- Inside an underwater lamp, it presses the disc that carries the LED onto its seat, so that 15 W of heat gets into the lamp's body and the water.
- Neighbours, measured along the lamp's axis from the disc's front face:
  - the disc, of aluminium, 23 mm across;
  - on the disc, a 20 mm LED board whose screw heads reach a circle of 20.2 mm;
  - the lamp's body round it, also of aluminium, with an M24 x 0.75 internal thread from -0.5 to 7 mm;
  - a glass window at 7 mm.
- The light must get out, and the LED must be replaceable from the front.
- Dry inside, but warm; the joint must not loosen as it heats and cools.
- 100 a year.

Pressure all round the disc's edge gives the best heat path, and there is only a narrow rim to press on: from the screw heads at 20.2 mm to the disc's edge at 23. A threaded ring uses exactly that rim. Screws through the disc would need room that the LED board takes.

The bore is 20.4 mm, which just clears the screw heads and leaves the light free. The outside is M24 x 0.75. At 3.5 mm long the ring has more than four turns of thread, and stops 3.5 mm short of the window.

Two notches, 2 mm wide and 1 mm deep, lie opposite each other in the front face for a spanner with two flat tips, so the LED comes out from the front. The tips may be at most 1.4 mm thick, measured across the rim, for they turn between the screw heads at 20.2 mm and the crests of the body's thread at 23.2. The ring is aluminium, like the disc and the lamp's body, so all three grow alike with heat and the clamping stays. Thread, bore and seat face are turned in one chucking, which keeps the pressure even; then it is parted off and notched.

CAD program (build123d, mm):

```python
"""LED retainer."""

from build123d import *

LAMP_D = 38
RETAINER, RETAINER_THREAD, RETAINER_NOTCH = (20.4, 3.5), (24, 0.75), (2, 1)  # it screws the LED disc down on its seat: bore, length
UP = (Align.CENTER, Align.CENTER, Align.MIN)
DOWN = (Align.CENTER, Align.CENTER, Align.MAX)


def sleeve(bore, outside, length, align=UP):
    with BuildPart() as part:
        Cylinder(outside / 2, length, align=align)
        Hole(bore / 2)
    return part.part


bore, length = RETAINER
with BuildPart() as ring:
    add(sleeve(bore, RETAINER_THREAD[0], length))
    with Locations((0, 0, length)):  # for the spanner
        Box(LAMP_D, *RETAINER_NOTCH, align=DOWN, mode=Mode.SUBTRACT)

result = ring.part
```
